The frame of a servo motor in a robot joint, clamped between a strain wave gear and the housing. Datum: the gear's end face; plus is toward the motor.

- Gear: pilot bore 113 mm, 3 deep. Twelve M5 screws on 132 mm pass through to the housing's face at +9. Housing bore 142 up to there, 119.5 beyond.
- Shaft bearing, 65 mm outside, at +0.5 to +7.5. It must run true to the gear's pilot within 0.02 mm, and take thrust both ways.
- Bearing retainer: disc 85 × 2.5 mm, four M3 on 75, flush with the pilot's end at -2. It clamps the outer ring with 2,000 N.
- Stator 101.9 mm, bonded, iron at +16 to +41, windings 6 mm beyond each end. Its heat goes to the housing.
- End shield at +50: pilot 102, four M3 on 110, each 1° counterclockwise of a gear screw, seen from the motor.
- 600 a year.

True running between gear and shaft comes first. The 112.99 mm spigot and the 65 mm bearing seat face the same way, so both are turned in one chucking.

The bearing seat is 6.8 mm deep for a 7 mm ring. The ring stands 0.2 proud, so the retainer presses on it alone. A lip 1.5 mm thick backs it; 2,000 N shears that lip with about 6.5 MPa.

Aluminium 6061-T6 carries the stator's heat to the housing through a 9 mm flange, and turns quickly from hollow bar. The barrel is 118 mm outside, which clears the housing by 0.75 and leaves 8 mm of wall round the stator. A 1 mm step at +16 stops the iron. The same 102 mm bore takes the end shield's pilot, and its end face has four blind M3 threads.

The part in build123d (millimetres):

```python
"""Large cartridge.

The origin is the joint's: the gear's end face, datum of the brief, lies at z = -27, and +z is toward the motor.
"""

import math
from collections import namedtuple
from types import SimpleNamespace
from build123d import *

SPIGOT_PLAY = 0.08
REGISTER = 0.01  # play of the fine-turned and ground pilots that centre wave generator and encoders (H6/h5)
LEAD = 0.5  # lead-in chamfer
PITCH = {2.5: 0.45, 3: 0.5, 4: 0.7, 5: 0.8, 6: 1, 8: 1.25, 10: 1.5, 16: 2}
CLEAR = {2.5: 2.9, 3: 3.4, 4: 4.5, 5: 5.5, 6: 6.6, 8: 9, 10: 11}
Bearing = namedtuple("Bearing", "number bore d width grams flange", defaults=(0,))
B6810 = Bearing(6810, 50, 65, 7, 52)
B6807 = Bearing(6807, 35, 47, 7, 29)
B6704 = Bearing(6704, 20, 27, 4, 6)
OUTPUT_READER_PLUG = (4.5, 10.25, 5)
Connector = namedtuple("Connector", "series length width height poles pitch hole amps")
XT60 = Connector("XT60", 26, 15.5, 8.1, 2, 7.2, 2.7, 30)
MR60 = Connector("MR60", 26, 20.5, 8.1, 3, 6, 2.7, 30)
SIGNAL_WIRE = 2
WIRE_HEIGHT = 4
Core = namedtuple("Core", "d colour pole")
STOP_A, STOP_B = Core(1.5, "white", -3), Core(1.5, "brown", 3)
LOGIC = Core(1, "blue", -1)
BUS = Core(SIGNAL_WIRE, "green", 0.5)
Loom = namedtuple("Loom", "name wire bend fan turn plug control")
HEAVY = Loom("Large", 3.6, 11, 13, 30, XT60, (STOP_A, LOGIC, BUS, STOP_B))
RunEnd = namedtuple("RunEnd", "loom x y turn")
BAND_WALL = 2
NECK_GAP = 1
PILOT = 2
SPRING_GAP = 1  # fitted height of the wave spring
RETAINER, NIP, SHAFT_SEAL = 2.5, 0.2, 4  # the front bearing stands NIP proud: 0.05 to 0.23 with a ring of 0/-0.12 in a seat of +-0.03
RING_WIDTH = 5
READER = 3.5
READER_GAP = 0.5
PLATE = 4
BOARD = 1.6
BOARD_PILLAR = 12
SIGNAL_ROW = (-14, -5.5, 12.5)


def joint_size(**sizes):
    """One size of joint, with the levels along its axis worked out from the output to the cap.

    mouth, branch, top, seam: from the origin to the output end, the branch's shoulder, the cap's crown and the middle of its seam.
    cap_screws: the angle and length of each. legs, window: height of the brake plate's four legs, and the gap between them.
    rated, average, peak: the gear's rated torque, and its limits for the average and the repeated peak torque. amps: the motor's peak current, rms.
    gear_lead: the chamfer at the mouth of the gear's seat, where that seat is no wider than the output flange that turns in it.
    pocket_lean: the back of the branch's pocket leans so far, which thickens the wall that feeds the gear's ring as the casting freezes.
    """
    j = SimpleNamespace(**sizes)
    j.r = j.d / 2
    j.neck_r, j.neck, j.throat_r = j.r - BAND_WALL, j.band - NECK_GAP, j.spigot / 2 - j.rim
    j.reach = j.mouth + j.band  # to the output flange's seat
    j.z_web = j.z_gear - j.web
    j.z_race = j.z_gear + j.spline_width + 2
    j.z_back = j.z_gear + j.gear_length
    j.z_front = j.z_back - PILOT + RETAINER
    j.z_seal = j.z_front - 2 - SHAFT_SEAL
    j.z_ring = j.z_back + j.front.width + 2
    j.z_stack = j.z_ring + 1 + j.end_turns
    j.z_end = j.z_stack + j.stack + j.end_turns + 1 + PILOT
    j.z_brake = j.z_end + j.end_plate
    j.z_rear = j.z_brake - 2 - SPRING_GAP - j.rear.width
    j.z_plate = j.z_brake + j.legs
    j.z_top = j.z_plate + PLATE
    j.z_tail = j.z_plate - READER - READER_GAP
    j.brake_width = j.z_tail - RING_WIDTH - 1 - j.z_brake
    j.z_board = j.z_top + BOARD_PILLAR
    j.z_tube = j.z_web + 2.5
    j.tube_length = j.z_top + READER + READER_GAP + RING_WIDTH + LEAD - j.z_tube
    j.z_guide = j.z_plate + j.guide.flange
    j.z_nose = j.z_seal - 1.5
    j.z_hub = j.z_nose - j.hub_screw[1] + 2 * j.hub_screw[0]
    j.tail_d, j.flats, j.tip_d = j.rear.bore - 0.5, j.rear.bore - 2, j.rear.bore - 2.5
    j.gear_pilot, j.retainer_d = j.spline_d + 3, j.front.d + 20
    j.pillar_r, j.board_r = (j.cartridge_d + j.stator_d) / 4, j.cartridge_d / 2
    j.drop_r = j.r - j.wall - j.branch_loom.wire / 2 - 2.2  # where the harness runs down beside the drive
    j.tube_bend = j.tube_bore / 2 + 3
    j.ties = [RunEnd(j.tube_loom, -j.tube_bend - 1.5, 0, HEAVY.turn if j.tube_loom is HEAVY else 0),
              RunEnd(j.branch_loom, min(j.drop_r - j.branch_loom.bend - 1.5, j.board_r - 4), j.drop_y, j.branch_loom.turn)]
    j.z_wires = j.z_board + BOARD + WIRE_HEIGHT
    j.rise_y = j.motor_y + 3 * j.phase_wire  # where the motor's wires rise past the flat of plate and driver
    j.notch = 2 * math.ceil(1.5 * j.phase_wire + 0.5)  # for the three side by side
    j.flat_y = math.floor(j.rise_y - 1.5 * j.phase_wire)
    j.signal_x = round(math.sqrt(j.board_r ** 2 - (SIGNAL_ROW[-1] + OUTPUT_READER_PLUG[1] / 2) ** 2) - 2)
    return j


LARGE = joint_size(
    name="Large", d=149.5,  # goes between the jaws of a 150 vise
    mouth=83, branch=83, blend=81, band=22,
    top=98, seam=61, cap_round=33, cap_screw_r=65, cap_recess=6.4, cap_screws={30: 18, 90: 35, 150: 45, 210: 45, 270: 35, 330: 18},
    wall=5, bulkhead=14, pocket=45, pocket_lean=25, spigot=136, rim=10, neck_screws=10, neck_screw=(5, 12), dowel=(4, 8),
    gear_size=32, ratio=121, gear_d=142, gear_lead=0, z_gear=-73, gear_length=46, gear_pcd=132, gear_screw=(5, 45), pitch_d=82,
    spline_d=110, spline_width=20, spline_pcd=100, spline_screw=(5, 20), web=10,
    hub_pcd=41, hub_screw=(4, 16), nose_d=30, nose_seal=4, seal_d=58, shaft_bore=25, front=B6810, rear=B6807, guide=B6704,
    cartridge_d=118, stator_d=102, stator_bore=66, rotor_bore=44, stack=25, end_turns=6, end_plate=5, retainer_screw=(3, 8),
    brake_d=88, brake_pcd=76, brake_screw=(3, 20), ring_d=52, legs=30, window=52, block=(66, 20),
    lead_r=45, phase_wire=2.5, motor_y=49, motor_plug=MR60, tube_d=22, tube_bore=18, drop_y=0, tube_loom=HEAVY, branch_loom=HEAVY,
    watts=800, motor_nm=3.2, brake_nm=3.4, preload=100, rated=178, average=281, peak=450, speed=120, amps=30,
    gear_grams=2940, stator_grams=1050, rotor_grams=330, brake_grams=670)
FLIP = Rot(180, 0, 0)
Holes = namedtuple("Holes", "places d depth kind blind sink pitch", defaults=("drill", False, 0, None))
Cove = namedtuple("Cove", "r z radius")  # a rounded inside corner of a half section


def circle_of(radius, count, z, start=0, turn=Location()):
    return [Rot(0, 0, start + 360 * k / count) * Pos(radius, 0, z) * turn for k in range(count)]


def first_drill(holes):
    """Diameter and full depth of the drill that goes ahead of a tap or reamer."""
    if holes.kind == "tap":
        pitch = holes.pitch or PITCH[holes.d]
        return round(holes.d - pitch, 2), holes.depth + 3 * pitch
    return round(holes.d) - 0.15 if holes.kind == "ream" else holes.d, holes.depth


def drill(*patterns):
    """Cuts hole patterns into the part that is being built."""
    for holes in patterns:
        r, sink = holes.d / 2, holes.sink / 2
        wall = [(sink, 0.5), (sink, 0), (r, r - sink)] if sink else [(r, 0.5)]
        core, deep = first_drill(holes)
        floor = [(core / 2, -holes.depth), (core / 2, -deep), (0, -deep - 0.3 * core)] if holes.blind else [(0, -holes.depth)]
        cutter = turned(list(dict.fromkeys([(0, 0.5), *wall, (r, -holes.depth), *floor])))
        with Locations(*holes.places):
            add(cutter, mode=Mode.SUBTRACT)


def chamfered(corners):
    """A half section (r, z); a third number chamfers that corner."""
    points = []
    for k, (r, z, *size) in enumerate(corners):
        if not any(size):
            points.append((r, z))
            continue
        for other in (corners[k - 1], corners[(k + 1) % len(corners)]):
            share = size[0] / math.dist((r, z), other[:2])
            points.append((r + (other[0] - r) * share, z + (other[1] - z) * share))
    return points


def half_section(corners):
    sharp = [corner[:2] if isinstance(corner, Cove) else corner for corner in corners]
    face = Face(Wire.make_polygon([(r, 0, z) for r, z in chamfered(sharp)]))
    for cove in (corner for corner in corners if isinstance(corner, Cove)):
        face = face.fillet_2d(cove.radius, face.vertices().sort_by_distance((cove.r, 0, cove.z))[:1])
    return face


def turned(corners):
    return Solid.revolve(half_section(corners), 360, Axis.Z)


def lathe_part(corners, *patterns, groove=None):
    with BuildPart() as piece:
        revolve(half_section(corners), Axis.Z)
        if groove:
            revolve(half_section(groove), Axis.Z, mode=Mode.SUBTRACT)
        drill(*patterns)
    return piece.part


def gear_screws(j, z):
    return circle_of(j.gear_pcd / 2, 12, z, 15, FLIP)


def cartridge_section(j):
    """Its spigot enters the flexspline's brim, and is turned in one chucking with the front bearing's seat."""
    flange, spigot, seat, z_seat = (j.gear_d - SPIGOT_PLAY) / 2, (j.gear_pilot - REGISTER) / 2, j.front.d / 2, j.z_front + j.front.width
    return [(seat, j.z_front + NIP, LEAD), (j.retainer_d / 2, j.z_front + NIP), (j.retainer_d / 2, j.z_back - PILOT, LEAD), (spigot, j.z_back - PILOT, LEAD),
            (spigot, j.z_back), (flange, j.z_back, LEAD), (flange, j.z_ring, LEAD), (j.cartridge_d / 2, j.z_ring), (j.cartridge_d / 2, j.z_end, LEAD),
            (j.stator_d / 2, j.z_end, LEAD), (j.stator_d / 2, j.z_stack), (j.stator_d / 2 - 1, j.z_stack), (j.stator_d / 2 - 1, j.z_ring),
            (seat - 1.4, j.z_ring), (seat - 1.4, z_seat), (seat, z_seat)]


def end_screws(j, z):
    return circle_of(j.pillar_r, 4, z, 16)


def retainer_screws(j, z):
    return circle_of(j.front.d / 2 + 5, 4, z, 0, FLIP)


def cartridge_holes(j):
    return [Holes(gear_screws(j, j.z_back), CLEAR[j.gear_screw[0]], j.z_ring - j.z_back + 0.5), Holes(end_screws(j, j.z_end), 3, 9.5, "tap", True),
            Holes(retainer_screws(j, j.z_front), j.retainer_screw[0], j.z_ring - j.z_front + 0.5, "tap")]


j = LARGE

result = lathe_part(cartridge_section(j), *cartridge_holes(j))
```
